- One of the two side plates of a robot's upper arm: the one that turns freely at the shoulder.
- Datum: shoulder axis; y along the arm, x toward its back.
- Shoulder bearing: 12 x 18 x 4 mm, with a 19.5 mm flange 0.8 mm thick. A hub's shoulder faces it from inside; nothing else holds it along the axis.
- Elbow pin: 4.98 mm, at (0, 195). Up to 300 N along the arm.
- Spacers to the other plate: M3 at (1, 44) and (1, 151).
- Cover over the back edge at x 54: M3 at (50, 52) and (50, 140).
- The arm swings from upright to 85° forward.
- A fixed wall stands 1 mm outside the plate. Upward and forward it ends within 28 mm of the shoulder axis. Its four gearhead screws, in 6 mm pockets at the top, bottom, front and rear of a 35 mm circle round the shoulder, must come out with the arm fitted.
- Behind the shoulder a fixed plate crosses the arm: with the arm upright, its front is at x 50 and its top at y 4.
- Quantity: 300 a year; indoor use.

The bearing sets the thickness: it is 4 mm wide, and a 4 mm plate takes it flush. Its flange lies in a recess on the inner face, so plate and hub shut it in without a retaining ring.

6061-T6 is laser-cut, and all holes are finished in one clamping to hold the 195 mm between the axes. The plate is then turned over for the flange's recess.

The spacer screws are countersunk to keep the outer face smooth. The wall doesn't ask for it: it ends within 28 mm of the shoulder axis wherever the arm swings, and the nearer screw lies at 44 mm. Round the shoulder the plate is a boss of 14.5 mm radius, which just clears the pockets of the gearhead's screws. As the arm swings, three come free; the fourth comes out through a 6 mm hole at 45°.

The plate is 58.5 mm deep along the arm. Two slots of 65 x 23 mm save 30 g and leave ribs of 18.5 and 17 mm. With 300 N at the pin, which lies off the section's centre, these see about 7 MPa at the spacers' holes. Three 3 mm holes near the back edge are spare.

The model, in OpenSCAD:

```openscad
// Near upper plate.

$fn = 96;
eps = 0.01;

UPPER_ARM = 195;
LEVER = 40;                     // here it only sets how far the heel reaches back
PLATE = 4;
CLEAR = 3.4;
SINK = 6.8;                     // for ISO 10642 heads
LEAD_IN = 0.3;
RING_PRESS = 0.01;              // on a bearing's outer ring: a light fit, so flanges and shoulders hold it along the axis
HUB_BEARING = [12, 18, 4, 14, 19.5];        // F6701ZZ
BEARING_FLANGE = 0.8;
FLANGE_ROOM = 0.6;
GEAR_PCD = 35;
GEAR_SCREW_SINK = [6, 4];
BOSS = 8;                       // radius round a rod's pin
FLAG_REACH = LEVER + BOSS;
HEEL_DROP = 3;                  // the lower edge of the heel behind the shoulder, under the shoulder's axis
BLEND = 3;
UPPER_BACK = 54;
UPPER_FRONT = -4.5;
UPPER_BOSS = (GEAR_PCD - GEAR_SCREW_SINK[0]) / 2;       // it leaves the gearhead's screws uncovered
UPPER_OUTLINE = [
    [0, 0, UPPER_BOSS], [17, -HEEL_DROP - BLEND, -BLEND],
    [FLAG_REACH - 1, 1 - HEEL_DROP, 1], [FLAG_REACH + 2, 7, -2],
    [UPPER_BACK - 2, 11, 2], [UPPER_BACK - 2, 191, 2], [43, 196, -3],
    [26, 200, 12], [17, 213, 11], [9, 196, 27],
    [UPPER_FRONT - 10, 164, -10], [UPPER_FRONT - 10, 20, -10]
];
GEAR_ACCESS = GEAR_PCD / 2 * [cos(45), sin(45)];        // the top gearhead screw comes out through here, with the arm 45 degrees forward
UPPER_WINDOWS = [[25.5, 62.5], [25.5, 144.5]];
UPPER_WINDOW = [65, 23];
UPPER_SPACERS = [[1, 44], [1, 151]];
UPPER_SPARE_HOLES = [for (y = [17, 100, 183]) [42, y]];
UPPER_COVER_SCREWS = [[50, 52], [50, 140]];
SPARE_HOLE = 3;
PIN = 5;

// The direction of the common tangent from arc a to arc b.
function way(a, b) =
    atan2(b[1] - a[1], b[0] - a[0]) - asin((b[2] - a[2]) / norm([b[0] - a[0], b[1] - a[1]]));

function positive(angle) = ((angle % 360) + 360) % 360;

// An area bounded by arcs [x, y, radius] and their common tangents, anticlockwise; a negative radius is hollow.
module outline(arcs) {
    n = len(arcs);
    polygon([
        for (i = [0 : n - 1])
            let (
                arc = arcs[i],
                start = way(arcs[(i + n - 1) % n], arc),
                end = way(arc, arcs[(i + 1) % n]),
                turn = arc[2] > 0 ? positive(end - start) : -positive(start - end),
                steps = max(1, ceil(abs(turn) * $fn / 360))
            )
            for (k = [0 : steps])
                let (a = start + turn * k / steps)
                [arc[0] + arc[2] * sin(a), arc[1] - arc[2] * cos(a)]
    ]);
}

// An upright slot, by its overall length and width.
module slot(size) {
    hull()
        for (side = [-1, 1])
            translate([0, side * (size[0] - size[1]) / 2])
                circle(d = size[1]);
}

// A through bore below z = 0 with a lead-in.
module reamed(d, depth) {
    rotate_extrude()
        polygon([
            [0, eps], [d / 2 + LEAD_IN, eps], [d / 2 + LEAD_IN, 0],
            [d / 2, -LEAD_IN], [d / 2, -depth - eps], [0, -depth - eps]
        ]);
}

// The seat of a flanged bearing that lies flush with z = 0.
module bearing_seat(bearing, depth, recess = BEARING_FLANGE) {
    r = (bearing[1] - RING_PRESS) / 2;
    room = (bearing[4] + FLANGE_ROOM) / 2;
    rotate_extrude()
        polygon([
            [0, eps], [room, eps], [room, -recess], [r + LEAD_IN, -recess],
            [r, -recess - LEAD_IN], [r, -depth - eps], [0, -depth - eps]
        ]);
}

module hole(d) {
    translate([0, 0, -eps])
        cylinder(d = d, h = PLATE + 2 * eps);
}

// A 90 degree countersunk hole from the top of the plate.
module countersunk_hole(d, sink) {
    depth = (sink - d) / 2;
    hole(d);
    translate([0, 0, PLATE - depth])
        cylinder(r1 = d / 2, r2 = sink / 2 + eps, h = depth + eps);
}

difference() {
    linear_extrude(PLATE)
        difference() {
            outline(UPPER_OUTLINE);
            for (p = UPPER_WINDOWS)
                translate(p) slot(UPPER_WINDOW);
        }
    translate([0, UPPER_ARM, PLATE])
        reamed(PIN, PLATE);
    // the flange lies inside: the bearing is shut in between plate and crank hub
    rotate([180, 0, 0])
        bearing_seat(HUB_BEARING, PLATE);
    translate(GEAR_ACCESS)
        hole(GEAR_SCREW_SINK[0]);
    for (p = UPPER_SPACERS)
        translate(p) countersunk_hole(CLEAR, SINK);
    for (p = UPPER_SPARE_HOLES)
        translate(p) hole(SPARE_HOLE);
    for (p = UPPER_COVER_SCREWS)
        translate(p) hole(3);
}
```
